A short pipe carries syrup between a pump's elbow and its valve tee, both ways, at 230 ml/s. 24 a year.

Measured along the pipe from the elbow's inlet axis: the elbow is polypropylene with an Rp 1/2 socket whose mouth is at 28 mm, and it wants 16 mm of thread. The tee's axis is at 150 mm. The tee is 316 stainless and has a socket 21.5 mm across, with its floor at 136 mm and its mouth at 131 mm; this joint is permanent. Between 87 and 94 mm the pipe lies in an upright fork, 21.9 mm wide, that carries the valves' weight.

Syrup is up to 85 °C and 2 bar. The pipe comes out with the valves for washing, and must leave no pocket that can't be rinsed.

Half-inch schedule 40 pipe fits all three neighbours: 21.3 mm outside drops into the tee's socket and the fork, and takes an R 1/2 thread directly. Its 15.8 mm bore passes 230 ml/s at 1.2 m/s, and about 1.4 mm of wall stays under the thread's root. A thinner tube would be cut nearly through.

The length is 136 - 28 + 16 = 124 mm, from the socket's floor to 16 mm inside the elbow. The thread is 20 mm long, 4 mm more than the grip, so the pipe can be turned further to aim the tee upright. It is a taper thread that seals with tape.

The material is 316, like the tee. A TIG weld round the socket's mouth leaves a blind ring behind it, 0.1 mm wide and 5 mm deep, where syrup gets in past the pipe's end and can't be rinsed out. So the plain end is silver-brazed into its socket, with a cadmium-free, nickel-bearing filler for food use, which is drawn into a gap of 0.1 mm. The pipe is held 0.1 mm off the socket's floor, so that filler fed at the mouth fills all 5 mm and runs on under the pipe's end. This end's outer edge is broken by only 0.1 mm, because a larger bevel leaves a hollow where the filler can stop. It is fed until it shows as a whole ring inside the bore, seen with a lamp from the threaded end, and the flux is then soaked off in hot water. The bore runs straight through with no step. The pipe is faced at both ends and threaded on the lathe.

The model, in build123d:

```python
"""Branch pipe. z = 0 is its threaded end, 12 mm from the elbow's inlet axis; z runs toward the tee."""

from build123d import *

TEE_Y = 150
ELBOW_LEG = 28
BRANCH_SEAT = 14
PIPE_D = 21.3
PIPE_BORE = 15.8
PIPE_GRIP = 16
BRANCH_L, BRANCH_THREAD_L = TEE_Y - BRANCH_SEAT - ELBOW_LEG + PIPE_GRIP, PIPE_GRIP + 4
G12 = (20.96, 1.814)


def outline(*points, plane=Plane.XY, radius=0):
    """A closed sketch through points; a third number on a point chamfers that corner."""
    corners = []
    for before, point, after in zip(points[-1:] + points[:-1], points, points[1:] + points[:1]):
        here = Vector(*point[:2])
        corners += [here + (Vector(*other[:2]) - here).normalized() * point[2] for other in (before, after)] if len(point) > 2 else [here]
    with BuildSketch(plane) as sketch:
        with BuildLine():
            Polyline(*[a for a, b in zip(corners, corners[1:] + corners[:1]) if (a - b).length > 1e-6], close=True)
        make_face()
        if radius:
            fillet(sketch.vertices(), radius)
    return sketch.sketch


def section(*points):
    """The half section (diameter, z, chamfer) of a round piece."""
    return outline(*[(d / 2, *rest) for d, *rest in points], plane=Plane.XZ)


with BuildPart() as pipe:
    revolve(section((PIPE_BORE, 0), (G12[0], 0, 1.2), (G12[0], BRANCH_THREAD_L + 3), (PIPE_D, BRANCH_THREAD_L + 3.5), (PIPE_D, BRANCH_L, 0.1), (PIPE_BORE, BRANCH_L)), Axis.Z)  # the plain end's edge is barely broken, so that braze fills the socket's corner

result = pipe.part
```
